A tracked toy car steers by turning its front track pods. The knuckle carries one pod's stub axle and pivots on the front axle.

Datum: kingpin axis on the axle's centre line; x outboard, y aft, z up, in mm.

- Axle arms: inner faces at z ±9, with 5.3 mm bores to z ±12.4. Swing 22.5° each way.
- Stub axle: journal 8.6 across from x 7.4 to 15.5, behind it a flange 10.2 across. A drive cup 10.6 across turns about the datum and leans to full lock.
- Steering rods: eyes 2.6 thick at x −3.5, y −19, centred at z −4.6 and, on the right side only, also at 4.6. Holes 4.4 and 4.6; held by washer-head 2.3 mm screws. Force 9 N.
- Pod: may rock 15° each way. It has stop blocks from x 12.7 to 15.7, radius 7.4 to 10.2, each covering 90°, above and below.
- Worst load: the whole car, 6.5 N, at x 30.
- Dust and knocks. 200,000 a year for both sides together.

Left and right differ only in which way up they are. I make the part symmetrical above and below, so a half turn gives the other side and one mould serves both. The arm therefore has a 4.2 mm post on each face, and the left knuckle leaves one empty.

PA6 takes knocks better than a stiffer, more brittle plastic, and it slides on the arms.

The middle is a bell, 17.4 mm across outside, with room for the drive cup to lean at lock. Outboard it narrows to a 14 mm tube with an 8.8 mm bore, which bears the stub axle over 7.6 mm.

Kingpins of 5 mm are moulded on. The whole car on one track makes 6.5 × 30 = 195 N mm, or about 9 N at each kingpin. Their section is a cross with 1.7 mm ribs, so they don't sink.

Two fins on the tube's end, fore and aft, each cover 60°. That leaves 15° to the pod's blocks either way. A single slide forms the bore.

The part in CadQuery (millimetres):

```python
"""Knuckle. Symmetric above and below, so that one moulding serves both sides."""

from math import radians, tan
import cadquery as cq

DRAFT = 1
FINE = 0.6
PLAY = 0.2
PILOT = 1.8
POST_D = 4.2
FRONT_TRACK = 159
SPROCKET_END = 14.5
JOURNAL = 8.6
AXLE_END, AXLE_END_D, FIN_HALF, FIN_R = SPROCKET_END + 0.3, 14, 30, 9.6  # the fins limit the pod's rocking

CASE_H = 11.8
KINGPIN_X = 49.5
KINGPIN_D = 5
KNUCKLE_D = 17.4
KNUCKLE_RIM = 3.3
ARM_Z = 9
ARM_PIN = (-3.5, -19)
EYE_Z = 4.6
EYE_T = 2.6


def turned(profile, arc=360):
    """Revolves a profile of (x, r) about the x axis."""
    return cq.Workplane("XY").polyline(profile).close().revolve(arc, (0, 0), (1, 0))


def post(d, z0, z1, at=(0, 0), draft=FINE, lead=0):
    """A round boss or bore, d across at z0, that narrows toward z1 and may end in a lead-in."""
    tip = d / 2 - abs(z1 - z0) * tan(radians(draft))
    end = [(tip, z1 - lead), (tip - lead, z1)] if lead else [(tip, z1)]
    profile = [(0, z0), (d / 2, z0), *end, (0, z1)]
    return cq.Workplane("XZ", origin=(*at, 0)).polyline(profile).close().revolve(360, (0, 0), (0, 1))


def fin(x0, x1, start, arc):
    """A sector on the end of an axle, which limits the pod's rocking."""
    lean = 0.15
    root = AXLE_END_D / 2 - 1
    sector = turned([(x0, root), (x0 + lean, FIN_R), (x1 - lean, FIN_R), (x1, root)], arc)
    return sector.rotate((0, 0, 0), (1, 0, 0), start)


STUB_FLANGE = 7.4

r, end, top = KNUCKLE_D / 2, FRONT_TRACK / 2 - AXLE_END - KINGPIN_X, EYE_Z + EYE_T / 2 + 0.3

# the steering arm and the kingpin, upper half
arm = [(-1.5, -7), (8, -6), (8, -9.5), (ARM_PIN[0] + 2.2, ARM_PIN[1] - 1.8), (ARM_PIN[0] - 2.2, ARM_PIN[1] + 1)]
half = (
    cq.Workplane("XY")
    .polyline(arm)
    .close()
    .extrude(1.7, taper=DRAFT)
    .union(post(7.4, 0, EYE_Z - EYE_T / 2 - 0.3, ARM_PIN, draft=2))
    .union(post(POST_D, 0, top, ARM_PIN))
    .cut(post(PILOT + 0.06, top, 0, ARM_PIN))  # a tapping screw's hole
)
# the kingpin's section is a cross
corners = (
    cq.Workplane("YX", origin=(0, 0, CASE_H + 0.6))
    .rarray(KINGPIN_D + 0.85, KINGPIN_D + 0.85, 2, 2)
    .rect(KINGPIN_D - 0.85, KINGPIN_D - 0.85)
    .extrude(CASE_H + 0.6 - (ARM_Z + 0.1), taper=DRAFT)
)
kingpin = (
    post(6.2, r - 1, ARM_Z - 0.15, draft=2)
    .union(post(KINGPIN_D, r, CASE_H + 0.6, lead=0.3))
    .cut(corners)
)

knuckle = turned([
    (-KNUCKLE_RIM - 0.2, 0),
    (-KNUCKLE_RIM, r),
    (8, r),
    (10.5, AXLE_END_D / 2),
    (end - 0.15, AXLE_END_D / 2),
    (end, 0),
])
for start in (-FIN_HALF, 180 - FIN_HALF):
    knuckle = knuckle.union(fin(end - 3.5, end - 0.2, start, 2 * FIN_HALF))
for feature in (half, kingpin):
    knuckle = knuckle.union(feature).union(feature.mirror("XY"))

bore = turned([
    (-4, 0),
    (-4, r - 1.3),
    (3, r - 1.5),
    (STUB_FLANGE + 0.15, 5.8),
    (STUB_FLANGE + 0.15, (JOURNAL + PLAY) / 2 + 0.08),
    (end + 1, (JOURNAL + PLAY) / 2),
    (end + 1, 0),
])
result = knuckle.cut(bore)
```
